Please design the short piece that joins a hoist's boom to its hinge.

Datum: the hinge axis, with the boom level. The boom is a 69.85 mm square tube with a 5.5 mm wall, its axis 96.4 mm above the hinge. Its end is cut 34° off square, with the cut's centre 39 mm ahead of the hinge. A sleeve of 22.2 mm outside diameter is welded through your piece and turns on the hinge bolt. The hinge's two cheeks are 71 mm apart, and the floor between them is 71 mm below the axis. The boom swings from 49° below level to 63° above.

At worst, with a tonne and the boom right down, the hinge bolt pulls with 29.5 kN. That puts 3.1 kNm and 27 kN of direct load on the joint with the boom. Test load: 1.5 times. 3,000 a year.

A mitred butt weld wants equal walls on both sides, so I use the boom's own section in S355: 69.85 mm square, 5.5 mm wall. It also fits between the cheeks with 0.6 mm at each side.

The piece rises at 68° and is 104 mm long from hinge to mitre, which is cut at 34° to match the boom. Its modulus of 27.2 cm³ gives 113 MPa in bending at the joint, and the direct load adds 19 MPa. That is about 200 MPa at 1.5 times the load. The inner corner of the mitre is sharper than this sum allows for, and I expect it to yield locally in the test.

Below the hinge the tube runs on for 32 mm. That leaves 21 mm of steel under the 22.5 mm sleeve hole, and the corners swing on a 47 mm radius, well clear of the floor.

It is sawn, drilled in a jig, welded and coated. The weld round the sleeve is ground flush with the sides before coating, because a bead more than 0.6 mm high would foul the cheeks.

CAD program (OpenSCAD, mm):

```openscad
// Heel.
//
// The origin is on the hinge axis. x runs along the piece, which rises at 68 degrees when the boom is level.

$fn = 96;

INCH = 25.4;
TUBE_R = 6;
SPACER_HOLE = 22.5;
POST = 2.75 * INCH;
HEEL_ANGLE = 68;
HEEL_L = 104;
HEEL_TAIL = 32;
BOOM_WALL = 5.5;
size = POST;
wall = BOOM_WALL;
x0 = -HEEL_TAIL;
x1 = HEEL_L;
end = HEEL_ANGLE / 2;

module rounded_square(side, r) {
    offset(r = r)
        square(side - 2 * r, center = true);
}

// square tube with rounded corners
length = x1 - x0 + size;

module tube() {
    translate([x0, 0, 0])
        rotate([90, 0, 90])
            linear_extrude(height = length)
                difference() {
                    rounded_square(size, TUBE_R);
                    rounded_square(size - 2 * wall, TUBE_R - wall);
                }
}

// side profile: square tail, mitred front
rise = size * tan(end);

module profile() {
    rotate([90, 0, 0])
        linear_extrude(height = 2 * size, center = true)
            polygon([[x0, -size], [x1 - rise, -size], [x1 + rise, size], [x0, size]]);
}

// hole for the hinge sleeve, across both side walls
module spacer() {
    rotate([90, 0, 0])
        cylinder(h = 2 * size, d = SPACER_HOLE, center = true);
}

difference() {
    intersection() {
        tube();
        profile();
    }
    spacer();
}
```
